- Insulating body of a three-pole fuse switch, 690 V, 250 A; 2,000 a year.
- Datum: middle of the switch, on top of its earthed steel bridge. Poles at x = 0, ±57.
- Bridge: M6 nuts at (±57, ±25). It spans y = -56 to 91; beyond its edges air can rise into the body from below.
- Six copper straps, 25 x 5, undersides at z = 35: M10 bolts at y = ±92.5, tips at z = 22.5, nuts below the straps; 3.5 mm screws at y = ±74.5. Leaf springs 16 x 1.2 pass under them at y = ±59.5.
- Surround: rests at z = 76.5, 3.5 mm screws at x = ±75.5, y = -100 and 80. It traps two shields' webs, 2 thick, y = ±(51 to 71). The shields' faces, at y = ±43.3, end at z = 42.
- Carrier's fingers swing past at x = ±87.5; below z = 38 they keep within y = 7 to 95.
- Detent spring: screwed on from below at (93, -9.5), z = 18; bends over an edge at y = 5.9, z = 34, as 65 N push it at z = 67.
- Interlock slide: underside z = 38, outside x = 87.5, needs a rest at y = 102.
- Each fuse sheds 23 W and drags 50 N on each contact.

The body must part three phases and keep live bolts away from an earthed bridge. So much shape in an insulator calls for moulding, in flame-retardant PA6-GF30.

- **Chambers:** three troughs, open at the ends for the bars, with 2.4 mm barriers between. The body is 173 mm wide and leaves 1 mm beside the carrier's fingers.
- **Terminals:** hexagonal sockets keep the M10 nuts from turning. They end blind, 3 mm below the bolts' tips, so no live bolt can be touched from below.
- **Fixing:** the M6 screws stand in wells 15 mm wide. Their earthed heads lie some 26 mm below the chambers' floor, away from the straps.
- **Contacts:** raised seats carry each strap on both sides of its leaf spring, and kerbs keep it from turning.
- **Heat:** five slots of 22 x 2.2 mm under each fuse let air in.
- **Right side:** a ledge backs the detent spring, a ribbed boss takes its screw, and a small rib supports the slide.

Notches 2 mm deep sink the shields' webs flush under the surround.

The part in CadQuery (millimetres):

```python
"""Switch base. Three pole chambers on a hollow foot. z = 0 lies 78 above the brief's datum, the top of the bridge"""

from math import copysign, cos, radians, tan
import cadquery as cq

WALL, RIB_T = 2.5, 2.2
DRAFT, DEEP_DRAFT, SHUT_OFF = 0.5, 1, 3
INSIDE_R, ROOT_R = 1, 0.6  # of pockets' floors, and of ribs and bosses
CLEAR = {3.5: 4, 5: 5.5, 6: 6.6, 8: 9, 10: 11}
WIDE_HOLE = 7.5  # for M6 across bends and in mouldings
LOCATING_SLOT = (8, 6.2)  # for M6, where it places a piece across the slot
PILOT_HOLE, PILOT_BOSS = 3, 7.6  # for tapping screws 3.5
TOP = 370
POLE = 57
POLES = (-POLE, 0, POLE)
CARRIER_W = 184
HUB_X = CARRIER_W / 2 - 4.5
SURROUND_H = 1
SURROUND_SCREWS = [(x, y) for x in (-75.5, 75.5) for y in (-100, 80)]  # the far ones stand beside the carrier's pivots
DETENT_X = HUB_X - 0.4
DETENT_W = 12
DETENT_T = 1.2
DETENT_Y = (-15.5, 6.5)
DETENT_FOOT = -60
DETENT_SCREW = (DETENT_X + DETENT_W / 2, DETENT_Y[0] + 6)
BAR_W = 25
BAR_T = 5
JAW_GAP = 99
JAW_W = 20
JAW_Y, STRAP_SCREW_Y, TERMINAL_Y = (JAW_GAP + JAW_W) / 2, 74.5, 92.5
TERMINALS = [(x, end * TERMINAL_Y) for x in POLES for end in (-1, 1)]
STRAP_SCREWS = [(x, end * STRAP_SCREW_Y) for x in POLES for end in (-1, 1)]
JAW_SPRING_W, JAW_SPRING_T = 16, 1.2
STRAP_TOP = -38
STRAP_Z = STRAP_TOP - BAR_T
BASE_W, BASE_L, BASE_DEPTH = 173, 230, 78
BASE_SIDE, BARRIER_T, FOOT_T = 2.6, 2.4, 3
BASE_TOP = SURROUND_H - WALL
BASE_FLOOR = STRAP_Z - JAW_SPRING_T
BASE_UNDER = BASE_FLOOR - FOOT_T
BASE_SCREWS, WELL_D = [(x, y) for x in (-POLE, POLE) for y in (-25, 25)], 15
SEAT_W, KERB_T, KERB_L, SILL_W = 4, 2, 20, 46  # under, beside and before the straps
NUT_FLATS, NUT_DEPTH, NUT_BOSS = 16.4, 8.5, 23
BOLT_DEPTH, BOLT_CAP = 15.5, CLEAR[10] + 2 * WALL  # the nuts' sockets end blind, 3 under the live bolts' tips
STRAP_PILOT, SURROUND_PILOT = 10.5, 12  # depths
PILLARS = [(x + copysign(2.7, x), y + copysign(0.9, y)) for x, y in SURROUND_SCREWS]
PILLAR, PILLAR_CORE, PILLAR_DRAFT = (15, 11), (8.4, 6), DEEP_DRAFT
PILLAR_TOP = BASE_TOP - SURROUND_PILOT
SLIDE_REST = (92, 102)  # a rib under the interlock slide's free end
AIR_SLOT, AIR_PITCH, AIR_SLOTS = (22, 2.2), 7, 5
SHIELD_FACE = 43.3
SHIELD_FOOT = -36
SHIELD_T = 2
SHIELD_WEB = (51, 71)
SLIDE_Z = TOP - 40


def about(size, middle=0):
    return middle - size / 2, middle + size / 2


def grown(span, by):
    return span[0] - by, span[1] + by


def level(z, points):
    return cq.Workplane("XY", origin=(0, 0, z)).pushPoints(points)


def lean(height, draft=DRAFT):
    return height * tan(radians(draft))


def drafted(profile, z, draft=DRAFT, edge=0):
    """Extrudes from z[0] up or down to z[1], narrowing on the way, and rounds the far end's edges."""
    block = profile.extrude(abs(z[1] - z[0]), taper=draft)
    if edge:
        block = block.faces(">Z").edges().fillet(edge)
    return block if z[1] > z[0] else block.mirror("XY", (0, 0, z[0]))


def pad(x, y, z, draft=DRAFT, radius=0, edge=0, points=((0, 0),)):
    """A moulded block or pocket, repeated at the points."""
    foot = cq.Sketch().rect(abs(x[1] - x[0]), abs(y[1] - y[0]))
    if radius:
        foot = foot.vertices().fillet(radius)
    middles = [(px + sum(x) / 2, py + sum(y) / 2) for px, py in points]
    return drafted(level(z[0], middles).placeSketch(foot), z, draft, edge)


def bosses(points, d, z, draft=DRAFT):
    """Moulded bosses or cored holes, d across at z[0]."""
    height = abs(z[1] - z[0])
    way = cq.Vector(0, 0, copysign(1, z[1] - z[0]))
    cone = cq.Solid.makeCone(d / 2, d / 2 - lean(height, draft), height, cq.Vector(0, 0, 0), way)
    return level(z[0], points).eachpoint(lambda loc: cone.moved(loc))


side, barrier = BASE_W / 2 - BASE_SIDE, (POLE + BARRIER_T) / 2
chambers = [(-side, -barrier), about(POLE - BARRIER_T), (barrier, side)]
sockets = [(TERMINALS, NUT_BOSS, NUT_DEPTH), (STRAP_SCREWS, PILOT_BOSS, STRAP_PILOT)]

base = pad(about(BASE_W), about(BASE_L), (BASE_UNDER, BASE_TOP), radius=2).union(
    pad(about(BASE_W), about(BASE_L), (BASE_UNDER, -BASE_DEPTH), radius=2)
)
for x in chambers:
    base = base.cut(pad(x, about(BASE_L + 2 * WALL), (BASE_TOP, BASE_FLOOR), edge=INSIDE_R))
    base = base.cut(pad(x, about(BASE_L - 2 * WALL), (-BASE_DEPTH, BASE_UNDER), radius=1.8, edge=INSIDE_R))

# Under the floor: blind sockets for the terminal nuts and strap screws, and wells for the fixing screws
for points, d, depth in sockets:
    base = base.union(bosses(points, d, (BASE_UNDER, STRAP_Z - depth - WALL)))
base = (
    base.union(bosses(TERMINALS, BOLT_CAP, (STRAP_Z - NUT_DEPTH - WALL, STRAP_Z - BOLT_DEPTH - WALL)))
    .union(bosses(BASE_SCREWS, WELL_D + 2 * WALL, (BASE_UNDER, -BASE_DEPTH)))
    .edges("%CIRCLE")
    .filter(lambda e: e.IsClosed() and abs(e.Center().z - BASE_UNDER) < 0.01)
    .fillet(ROOT_R)
)
base = (
    base.cut(bosses(BASE_SCREWS, WELL_D, (BASE_FLOOR, FOOT_T - BASE_DEPTH)))
    .cut(level(-BASE_DEPTH, BASE_SCREWS[:2]).circle(WIDE_HOLE / 2).extrude(FOOT_T))
    .cut(level(-BASE_DEPTH, BASE_SCREWS[2:]).slot2D(*LOCATING_SLOT, 90).extrude(FOOT_T))
)

# Notches for the shields' webs, and the slide's rest
for end in (-1, 1):
    web = [end * y for y in grown(SHIELD_WEB, 0.15)]
    base = base.cut(pad(about(BASE_W + 2 * WALL), web, (BASE_TOP, BASE_TOP - SHIELD_T)))
base = base.union(pad((side + 1, SLIDE_REST[0]), about(WALL, SLIDE_REST[1]), (BASE_UNDER, SLIDE_Z - TOP - 0.5)))

# A ledge over whose edge the detent spring bends, and under it a ribbed boss for the spring's foot
(x, y), edge, hang = DETENT_SCREW, DETENT_Y[1] - DETENT_T / 2, (BASE_UNDER, DETENT_FOOT)
base = (
    base.union(pad((side + 1, DETENT_X + DETENT_W), (DETENT_Y[0], edge), (BASE_UNDER, BASE_FLOOR), SHUT_OFF))
    .union(bosses([DETENT_SCREW], PILOT_BOSS, hang))
    .union(pad(about(RIB_T, x), (y, edge - 4 * DETENT_T), hang))
    .union(pad((side + 1, x), about(RIB_T, y), hang))
    .cut(bosses([DETENT_SCREW], PILOT_HOLE, hang[::-1]))
)

# Seats of the contacts beside the jaw springs, sills under the shields' faces, and kerbs on both sides of the straps
seats = [(x, y + dy) for x in POLES for y in about(2 * JAW_Y) for dy in about(JAW_SPRING_W + SEAT_W + 0.4)]
sills = [(x, y) for x in POLES for y in about(2 * SHIELD_FACE + KERB_T)]
kerbs = [(x + dx, y) for x, y in TERMINALS for dx in about(BAR_W + KERB_T + 0.6)]
base = (
    base.union(pad(about(BAR_W), about(SEAT_W), (BASE_FLOOR, STRAP_Z), points=seats))
    .union(pad(about(SILL_W), about(KERB_T), (BASE_FLOOR, SHIELD_FOOT - 0.3), points=sills))
    .union(pad(about(KERB_T), about(KERB_L), (BASE_FLOOR, STRAP_TOP - 1), points=kerbs))
)
for points, d, _ in sockets:
    base = base.union(bosses(points, d, (BASE_FLOOR, STRAP_Z)))
nuts = level(STRAP_Z, TERMINALS).polygon(6, NUT_FLATS / cos(radians(30)))
base = (
    base.cut(drafted(nuts, (STRAP_Z, STRAP_Z - NUT_DEPTH)))
    .cut(bosses(TERMINALS, CLEAR[10], (STRAP_Z - NUT_DEPTH, STRAP_Z - BOLT_DEPTH)))
    .cut(bosses(STRAP_SCREWS, PILOT_HOLE, (STRAP_Z, STRAP_Z - STRAP_PILOT)))
)

# Pillars on the side walls, cored from below, carry ribbed bosses for the surround
base = (
    base.union(pad(*map(about, PILLAR), (BASE_FLOOR, PILLAR_TOP), PILLAR_DRAFT, 2, points=PILLARS))
    .cut(pad(*map(about, PILLAR_CORE), (BASE_UNDER, PILLAR_TOP - WALL), PILLAR_DRAFT, 2, points=PILLARS))
    .union(bosses(SURROUND_SCREWS, PILOT_BOSS, (PILLAR_TOP, BASE_TOP)))
)
for x, y in SURROUND_SCREWS:
    base = base.union(pad((x, copysign(side + 1, x)), about(RIB_T, y), (PILLAR_TOP, BASE_TOP)))
base = base.cut(bosses(SURROUND_SCREWS, PILOT_HOLE, (BASE_TOP, PILLAR_TOP)))

# Air for the fuses
air = [(x + (i - (AIR_SLOTS - 1) / 2) * AIR_PITCH, 0) for x in POLES for i in range(AIR_SLOTS)]
base = base.cut(level(BASE_UNDER, air).slot2D(*AIR_SLOT, 90).extrude(FOOT_T))

result = base
```
